On the sloping control deck of an orchard robot, branches could catch the emergency stop from the side, so the button needs a guard that still lets a palm strike it and fingers twist it free. The button's bezel is 31 mm across and 6 mm high; above it a 29 mm mushroom head, its edge bevelled from 18 mm up, reaches from 11 to 22 mm over the panel, whose nearest edge is 26 mm from the button's centre. The deck falls 19 degrees toward the front and stands in rain, and the yearly need is 200.

A collar lower than the button, even when that is pressed in, can do both jobs: it keeps knocks from the side off the button, while a palm still finds the head. A branch that lies across the top can still press it, which only stops the robot. It is 16 mm high, so the head stands 6 mm proud. Struck, the head can sink 5 mm to the bezel, and its top then still lies 1 mm above the collar's. With a collar of 18 mm it would lie 1 mm below: a flat palm might meet the collar before the button latches, and fingers couldn't grip the latched head to twist it free. A 30 mm slot straight across the collar from left to right lets finger and thumb in at the head's sides. The slot has a price: it is 1 mm wider than the head, so a branch that pokes in from left or right can reach the button and stop the robot. The two walls that remain stand ahead of the head and behind it, where branches sweep past as the robot drives. They are 22 mm wide at the top, so a branch can still brush the outer 3 to 4 mm of the head on either side. Above them the head's upright side shows for 2 mm below its bevel, so a branch that skims the walls can catch there too, and may stop the robot.

It slips over the bezel with a 31.3 mm bore, which centres it. From 6 mm upward the bore widens to 33 mm, for 1.6 to 2 mm of air round the head. The outside tapers from 40 mm at the foot to 37 mm, leaving a ring more than 4 mm wide to bond to the panel.

The slot starts 7 mm up, just above the bezel, so rain runs out at its downhill corners instead of standing round the button. Below it the ring stays closed and stiff.

At 200 a year a mould would not pay for so small a ring. Printing in PA12 powder needs no tool and gives a tough part, which is then painted.

The part in FreeCAD (millimetres):

```python
"""Stop guard. A collar around the stop button's bezel, lower than the latched head and open to left and right."""

import FreeCAD as App
import Part
from FreeCAD import Vector


def span(x, y, z):
    """A block between two values on each axis."""
    return Part.makeBox(x[1] - x[0], y[1] - y[0], z[1] - z[0], Vector(x[0], y[0], z[0]))


def turned(points):
    """A round piece about z, through points (diameter, z); a third number chamfers that corner."""
    corners = [Vector(p[0] / 2, 0, p[1]) for p in points]
    section = []
    for i, p in enumerate(points):
        corner = corners[i]
        if len(p) > 2:
            for neighbour in (corners[i - 1], corners[(i + 1) % len(corners)]):
                section.append(corner + (neighbour - corner).normalize() * p[2])
        else:
            section.append(corner)
    face = Part.Face(Part.makePolygon(section + [section[0]]))
    return face.revolve(Vector(0, 0, 0), Vector(0, 0, 1), 360)


part = turned([(31.3, 0), (40, 0), (37, 16, 0.6), (33, 16), (31.3, 6)])
part = part.cut(span((-30, 30), (-15, 15), (7, 25)))  # finger and thumb twist the head free here

result = part.removeSplitter()
Part.show(result)
```
